- Job: steadies one side of a 13.6 kg delivery aircraft in its launching carriage. Other parts take the launching push.
- Sits on an upright plate on the body's side, 15 mm wide and 100 mm high. Datum: the middle of the plate's outer face.
- The plate has a 3.2 mm hole at the datum. Behind it, a 2.2 mm pilot for a tapping screw begins 4.7 mm below the plate's face and is 10 mm long, open at its inner end.
- Screw heads, 5.5 mm across, stand on the plate 41 mm above and below the datum.
- The carriage's guide face is 9.5 mm out from the plate. The aircraft slides forward along it and must not snag.
- Load: up to 133 N sideways, the aircraft's weight on one catch.
- Outdoors, in rain and dust.
- 120 a year.

The guide needs a smooth rubbing piece that can be replaced when worn. At 120 a year I print it in PA12, which slides well and needs no tool for the domed shape.

It is a rail 56 mm long, lying along the body and across the plate. Its back is 8 mm high in the middle, which leaves 1.5 mm to the guide. It falls in a shallow arc to 4.5 mm at the ends, so it runs into the guide without an edge to catch. The section is round, 10 mm wide, with a flat cut on the underside to sit on the plate.

One 2.9 mm tapping screw holds it through a 3.2 mm hole. The head sinks into a 6 mm counterbore with 3.5 mm of nylon under it, below the rubbing surface. A 19 mm screw then uses the pilot's whole length.

The model, in CadQuery:

```python
"""Side catch. It only steadies the aircraft in its launching carriage; other parts take the push.

The origin is the datum on the plate's face; x runs along the body, z out from the plate.
"""

import cadquery as cq

CLEAR = 3.2
CATCH_LENGTH = 56

body = (
    cq.Workplane("XY", origin=(0, 0, 3))
    .moveTo(-CATCH_LENGTH / 2, 1.5)
    .threePointArc((0, 5), (CATCH_LENGTH / 2, 1.5))
    .lineTo(CATCH_LENGTH / 2, 0)
    .lineTo(-CATCH_LENGTH / 2, 0)
    .close()
    .revolve(360, (0, 0), (1, 0))
)

below_plate = cq.Workplane("XY", origin=(0, 0, -5)).box(
    CATCH_LENGTH + 4, 14, 5, centered=(True, True, False)
)

catch = (
    body.cut(below_plate)
    .copyWorkplane(cq.Workplane("XY", origin=(0, 0, 8)))
    .cboreHole(CLEAR, 6, 4.5)
)

result = catch
```
